In a robot joint's brake, a steel star sits loose on the motor shaft and must slip when overloaded. A wave spring presses on it with up to 300 N. Design the washer that goes on each side of this spring, between star and spring and between spring and circlip, and that always turns with the shaft.

From the shaft's axis: the shaft is 29.96 mm across, with a keyway 3 mm wide whose flat floor lies at 14 mm and which is open at the shaft's end. The star's flat hub is 44 mm across. The spring covers 30.4 to 41.6 mm, and the circlip reaches only 35.2 mm. Star and circlip are 4.7 mm apart, of which the spring needs 2.7 mm. Friction is about 0.2, and the contact runs dry. 24,000 a year.

Both places get the same flat washer, 1 mm thick, since the two share 2 mm. At 24,000 a year, a compound die cuts bore, tab and rim in one stroke from C45 strip, and the washers are then hardened for dry rubbing.

The outside is 42 mm, so it backs the spring over its whole width. On the circlip alone, the spring's outer 3.2 mm would hang free. The bore is 30.2 mm.

A tab 2.8 mm wide reaches in to 14.2 mm from the axis, 0.2 mm short of the keyway's floor. The star drags the washer with 300 × 0.2 × 0.018 = 1.1 Nm, so the tab carries about 74 N. At its sides it has 0.7 mm of depth in the keyway, which makes about 105 MPa there.

The model, in build123d:

```python
"""Large friction washer."""

from build123d import *

class Sizes:
    """A named set of sizes."""

    def __init__(self, **sizes):
        self.__dict__.update(sizes)


BEARING_FIT = 0.012  # the outer rings slide in H7 seats
LARGE_CLAMP = Sizes(rim=88, neck=83, bore=75, throat=68, outside=110, shoulder=112, screws=98, band=113)
TEETH = 16
SPIGOT_LENGTH = 7
WRIST_SCREWS = 8
LARGE = Sizes(
    name="Large", d=116, wall=4, port_d=LARGE_CLAMP.shoulder, blend=6, face=-63.5, end=-56, rim=37, slope=20,
    cap_screws={45: 16, 315: 16, 135: 30, 225: 30},
    cap_rows=[(56.8, 39, 20), (55.8, 47, 15), (54.2, 54.5, 11), (52, 59.5, 8.5), (48.5, 62.8, 7), (43, 64.2, 7)],
    gear=-50.7, flange_d=88, hub_d=30, hub=6, seal_od=111, seal=5,
    spline_od=85, spline=10, flex_d=62.4, brim=3, generator_d=61.2,  # size 25 strain wave gear
    roller_id=66, roller_od=110, roller_pcd=88, roller=20.7, outer_ring=19, floor=8,
    screw=4, screw_length=30, gear_pcd=102, gear_screws=12, spline_pcd=74, spline_screws=TEETH, spline_screw_length=25,
    tube_id=18, tube_od=21, shaft_id=24, journal=30, rotor_seat=32, lip_seat=35, lip_seal_od=45,
    bearing_od=42, bearing=7, collar_d=48, collar=3, cam_pcd=40, cam_screw=2.5, cam_screw_length=10,
    stator_od=80, stator_shrink=0.09, rotor_od=52, rotor_press=0.04, stack=22, winding=3, post_pcd=86, carrier_d=85,
    clutch_spring=Sizes(bore=30.4, d=41.6, sheet=0.55, free=6.7, fitted=2.7, newtons=300),
    bearing_spring=Sizes(bore=35, d=41.4, sheet=0.7, free=2.5, newtons=160),
    star_od=62, star_hub=44, washer_od=42, clip_groove=28.6, clip=1.5, tube_bearing_od=27, hub_seat=8,
    motor_ring=Sizes(bore=39, d=46, pairs=33, pole=2), output_ring=Sizes(d=34, pairs=32, pole=1.5),
    board_d=96, board_flat=42, boot=11,
    axis_socket=(-41.5, 0, 0), port_socket=(31, -12.5, 180), motor_socket=(19.5, 22.5, -35),  # x, y and facing
    axis_bus_socket=(-5.5, -18, -90), port_bus_socket=(37.5, -3.5, 0),
    rated=108, peak=150)
SMALL = Sizes(
    name="Small", d=77, wall=3.5, port_d=75, blend=5, face=-49, end=-48.3, rim=26, slope=23.5,
    cap_screws={60: 20, 300: 20, 180: 40},
    cap_rows=[(37.5, 28, 23.5), (36.7, 36, 16.5), (36, 44, 8.8), (34.2, 50.5, 2.8), (31.6, 54, 0.4), (27.5, 55.5, 0)],
    gear=-46, flange_d=58, hub_d=18, hub=10, seal_od=71, seal=4,
    spline_od=50, spline=6, flex_d=35.2, brim=2.4, generator_d=34,  # size 14 strain wave gear
    roller_id=38, roller_od=70, roller_pcd=54, roller=15.1, outer_ring=12, floor=6.5,
    screw=3, screw_length=20, gear_pcd=64, gear_screws=6, spline_pcd=44, spline_screws=WRIST_SCREWS, spline_screw_length=20,
    tube_id=10, tube_od=13, shaft_id=14, journal=17, rotor_seat=18, lip_seat=20, lip_seal_od=28,
    bearing_od=26, bearing=5, collar_d=23, collar=2,
    stator_od=50, stator_shrink=0.07, rotor_od=29, rotor_press=0.025, stack=15, winding=4, post_pcd=58, carrier_d=55,
    clutch_spring=Sizes(bore=17.4, d=23.6, sheet=0.3, free=4.3, fitted=2, newtons=80),
    bearing_spring=Sizes(bore=21, d=25.4, sheet=0.4, free=2.2, newtons=65),
    star_od=40, star_hub=26, washer_od=24, clip_groove=16.2, clip=1, tube_bearing_od=18, hub_seat=3.4,
    motor_ring=Sizes(bore=31, d=36, pairs=26, pole=2), output_ring=Sizes(d=29, pairs=32, pole=1.28),
    board_d=66, board_flat=26, boot=13.5,
    axis_socket=(-23, -7.6, 90), port_socket=(21.6, 2.6, 105), motor_socket=(17.8, 15.8, 15),  # x, y and facing
    axis_bus_socket=(-15.9, -3.2, 180), port_bus_socket=(24.1, -7.2, 15),
    rated=11, peak=28)
SPLINE_RECESS = 4.5
SEAL_LEAD_IN = (0.8, 2)
WEB = 4
WEB_RELIEF = 0.5
LIP_SEAL_SEAT = 3
CARRIER = 4
CARRIER_LIP = 1.5
STANDOFF = 20
THRUST_RING = 2.5
STAR = 2
BRAKE_PLAY = 0.2
WASHER = 1
KEYWAY = Sizes(width=3, depth=1)
WAVE_GAP = 1.5
HUB = Sizes(spigot=25, wall=2, disc=1.5, floor=0.8, relief=0.4)
TUBE_BEARING = 4
MOTOR_RING = Sizes(thick=4, bed=0.5, chip=1.2)
OUTPUT_RING = Sizes(thick=2.2, behind=0.5, tracks=3.6, chip=0.9)
READER_GAP = 0.5  # to each chip at its highest; a gauge that stands on the standoffs holds both rings there while their adhesive sets
CAP_BOSS = 7
for s in (LARGE, SMALL):  # heights of the faces that the parts stack on
    s.front_bearing = s.gear - 0.5 - s.bearing
    s.tube_seat = s.front_bearing - WAVE_GAP
    s.ring = s.gear + s.spline
    s.cam_top = s.ring - 0.5
    s.web = s.ring + s.roller + s.brim
    s.seal_top = s.gear + SPLINE_RECESS - SEAL_LEAD_IN[1] + 0.1
    s.underside = s.face if s is LARGE else s.face - SPIGOT_LENGTH
    s.screw_seat = s.underside + s.screw + 0.2
    s.input_seal = s.web + WEB_RELIEF + LIP_SEAL_SEAT
    s.stator = s.web + WEB_RELIEF + WEB + 1 + s.winding
    s.carrier = s.stator + s.stack + s.winding + 3
    s.deck = s.carrier + CARRIER
    s.thrust = s.deck - CARRIER_LIP
    s.star = s.thrust + THRUST_RING
    s.keyway = s.star + STAR - 0.5
    s.clutch = s.star + STAR + WASHER
    s.washers = [s.star + STAR] + [s.clutch + s.clutch_spring.fitted] * (s is LARGE)  # the second backs a spring that is wider than the circlip
    s.circlip = s.star + STAR + len(s.washers) * WASHER + s.clutch_spring.fitted
    s.board = s.deck + STANDOFF
    s.motor_code, s.code = (s.board - ring.chip - READER_GAP for ring in (MOTOR_RING, OUTPUT_RING))
    s.shelf = s.motor_code - MOTOR_RING.thick - MOTOR_RING.bed
    s.tube_shoulder = s.code - OUTPUT_RING.thick - OUTPUT_RING.behind - TUBE_BEARING
    s.shaft_end = s.tube_shoulder - HUB.relief - HUB.floor
    s.catch_y = -s.star_od / 2 - 2.5
    s.cap_screw_at = s.d / 2 - s.wall - CAP_BOSS / 2
    s.bearing_seat = s.bearing_od + BEARING_FIT
    s.tube_bearing = Sizes(journal=s.tube_od - 1, bearing_od=s.tube_bearing_od, bearing=TUBE_BEARING)
    for b in (s, s.tube_bearing):
        b.inner_ring_od = round(b.journal + 0.32 * (b.bearing_od - b.journal), 1)


def washer_tab(s):
    """How far the tab's tip lies from the axis, and half its width."""
    return s.journal / 2 - KEYWAY.depth + BRAKE_PLAY, (KEYWAY.width - BRAKE_PLAY) / 2


s = LARGE

tip, half = washer_tab(s)
with BuildPart() as washer:
    with BuildSketch():
        Circle(s.washer_od / 2)
        Circle((s.journal + BRAKE_PLAY) / 2, mode=Mode.SUBTRACT)
        with Locations((-tip, 0)):
            Rectangle(2 * KEYWAY.depth, 2 * half, align=(Align.MAX, Align.CENTER))
    extrude(amount=WASHER)

result = washer.part
```
